- Holds a gear on the end of a servo motor's shaft, under the head of an M6 socket screw that runs into the shaft's centre thread. The screw is of class 12.9 and locked with anaerobic adhesive.
- The same piece serves four motors in a robot. Three gears have a 22 mm bore with a keyway that reaches 13.8 mm from the axis; one has a 16 mm bore.
- The shaft ends short of the gear's face, so the washer spans the open bore.
- Tightest place: a counterbore 32 across and 10 deep. Washer and screw head (10 across, 6 high) must not stand out of it.
- A key carries the torque, and spur teeth give no thrust. The washer only clamps.
- It runs in grease at up to 4,000 rpm.
- 6,000 pieces a year.

A standard M6 washer is 12 mm across and a large one 18, so both would fall into the 22 mm bore. So this is a turned disc of C45, 30 across and 4 thick, parted from bar and blackened.

The diameter sits between two limits. It must cover the keyway, whose corners lie 14.1 from the axis, and it must drop into a counterbore of 32. At 30 it does the first with 0.9 mm over and the second with 1 mm of room all round. Thickness follows from the depth: 4 of washer and 6 of screw head fill the 10 mm exactly. That leaves nothing for tolerance: with the usual ±0.1 on the washer and ±0.2 on the counterbore, the head could stand out by 0.3. So the washer is made 4 +0/-0.1, and the gear's designer is asked for a counterbore of 10 +0.2/-0. The head is 6 high at most, so it then ends flush at worst.

At full torque the washer would be too weak. An M6 of class 12.9 then pulls about 17 kN. From the head's edge, 5 mm from the axis, to the bore's at 11, this bends the washer across its hole with 17,000 x 6 / π = 32,500 N mm. The section there is 23.4 wide and 4 thick, or 62.4 mm³, so the stress is 520 MPa, and normalised C45 bar of this size yields at about 305. The washer would dish and the screw go slack. The assembly drawing must therefore limit this screw to 6 N m in all four motors: about 6 kN and 184 MPa, which is enough for a washer that only clamps.

The hole is 6.6, the usual clearance for M6. One size covers all four gears, so there is nothing to mix up at assembly.

The model, in CadQuery:

```python
"""Small washer."""

import cadquery as cq

outside = 30
inside = 6.6
thickness = 4  # 4 +0/-0.1 thick; its screw is tightened to 6 N m only, as full torque would dish it
edge = 0.5

result = (
    cq.Workplane("XY")
    .circle(outside / 2)
    .circle(inside / 2)
    .extrude(-thickness)
    .edges("%CIRCLE")
    .chamfer(edge)
)
```
